An obstacle sensor on a quadcopter's back sends infrared light forward through this window, which hides the emitter from view. The sensor's cap has a front wall 1.2 mm thick. Its opening is 14.3 mm wide and 7.35 mm high, open at the bottom, with the upper corners rounded to 1 mm. The base closes it from below once the window is in. Measured from the cap's front face, the edge of a circuit board lies 3 mm behind. The emitter shines through the middle of the opening. The window goes in from below, sees sun and knocks, and must not fall out forward. 100,000 a year.

The material settles the function: black polycarbonate of a grade that passes infrared looks opaque and stands knocks.

The pane is 14.2 mm wide, 7.3 mm high and 1 mm thick, and its face lies 0.4 mm behind the cap's front. A second layer behind it, also 1 mm thick, reaches 1 mm further out on each side. This flange catches behind the cap's wall, so the window cannot come out forward, and the base keeps it from dropping. The flange ends 0.6 mm in front of the circuit board.

Flange and base alone leave the window's top free to move back, though: the pane sits at most 1 mm deep in the wall, and the board's edge backs only the foot, up to 1.6 mm above the base, so a knock on the boss could tip the window into the cap. The flange is therefore glued: a bead 3 mm long, level with the boss, fills the corner between each side of the flange and the back of the wall. The two grip 2 x 3 x 1 = 6 mm² of the flange's sides, which at a modest 5 MPa bear a push of 30 N. The glue is of a kind that does not craze polycarbonate, and goes on once the window is in, before the board. A scratched window then has to be replaced together with its cap.

In front of the emitter a round boss, 4.3 mm across, stands 0.7 mm out of the pane with a rounded edge and a shallow ring round it. The part is drawn forward from a plain two-part mould.

CAD program (build123d, mm):

```python
"""Pod window, drawn where it stands in the aircraft: the cap's front face lies at y = -43 and looks toward -y, and the opening's foot lies at z = 61.2."""

import math
from build123d import *

POD_FRONT = -43
POD_SEAM = 61.2
POD_WINDOW = (7.1, 68.5)
POD_EYE_D = 4


def slope(degrees):
    return math.tan(math.radians(degrees))


def outline(corners, inset=0):
    """A flat face through the corners, each rounded by its radius."""
    points = [c[:2] for c in corners]
    clockwise = sum(a[0] * b[1] - a[1] * b[0] for a, b in zip(points, points[1:] + points[:1])) < 0
    with BuildSketch() as sketch:
        Polygon(*(points[::-1] if clockwise else points), align=None)
        for u, v, radius in (c for c in corners if len(c) > 2 and c[2]):
            fillet(sketch.vertices().sort_by_distance((u, v, 0))[0], radius)
        if inset:
            offset(amount=-inset, kind=Kind.INTERSECTION)
    return sketch.face()


def prism(shape, start, end, lean=0, plane=Plane.XY):
    """Corners or a face, extruded from start to end across the plane, and narrowing by the draft angle lean."""
    face = plane.offset(start) * (shape if isinstance(shape, Face) else outline(shape))
    way = plane.z_dir * math.copysign(1, end - start)
    with BuildPart() as part:
        extrude(face, amount=abs(end - start), dir=way)
        if lean:
            draft([f for f in part.faces() if abs(f.normal_at().dot(way)) < 0.01], Plane(face.center(), z_dir=way), lean)
    return part.solid()


def lengthwise(shape, y0, y1, lean=0):
    return prism(shape, -y0, -y1, lean, Plane.XZ)


def oblong(u0, u1, v0, v1, radius=0):
    return [(u0, v0, radius), (u1, v0, radius), (u1, v1, radius), (u0, v1, radius)]


def peg(u, v, start, end, d, lean=0, plane=Plane.XY):
    """A round peg or hole that is d across at its end, and wider by the draft toward its start."""
    root = Plane(plane.from_local_coords((u, v, start)), x_dir=plane.x_dir, z_dir=plane.z_dir * math.copysign(1, end - start))
    length = abs(end - start)
    return Solid.make_cone(d / 2 + length * slope(lean), d / 2, length, root) if lean else Solid.make_cylinder(d / 2, length, root)


def peg_y(x, z, y0, y1, d, lean=0):
    return peg(x, z, -y0, -y1, d, lean, Plane.XZ)


def pod_window_plan(grown=0):
    half, top = POD_WINDOW
    return [(-half - grown, POD_SEAM), (half + grown, POD_SEAM), (half + grown - 0.1, top + grown, 1), (-half - grown + 0.1, top + grown, 1)]


half, top = POD_WINDOW
front, middle = POD_FRONT + 0.4, (POD_SEAM + top) / 2
with BuildPart() as window:
    add(lengthwise(pod_window_plan(), front + 1, front))
    add(lengthwise(oblong(-half - 1, half + 1, POD_SEAM + 0.1, top - 1.5), front + 1, front + 2))  # flange, whose two sides are glued to the back of the cap's wall
    add(peg_y(0, middle, front + 0.5, front - 0.7, POD_EYE_D + 0.3))
    fillet(window.edges().filter_by(GeomType.CIRCLE).sort_by(Axis.Y)[0], 0.55)
    add(peg_y(0, middle, front - 0.1, front + 0.3, POD_EYE_D + 1, 10) - peg_y(0, middle, front - 1, front + 1, POD_EYE_D + 0.3), mode=Mode.SUBTRACT)  # a ring round the lens

result = window.part
```
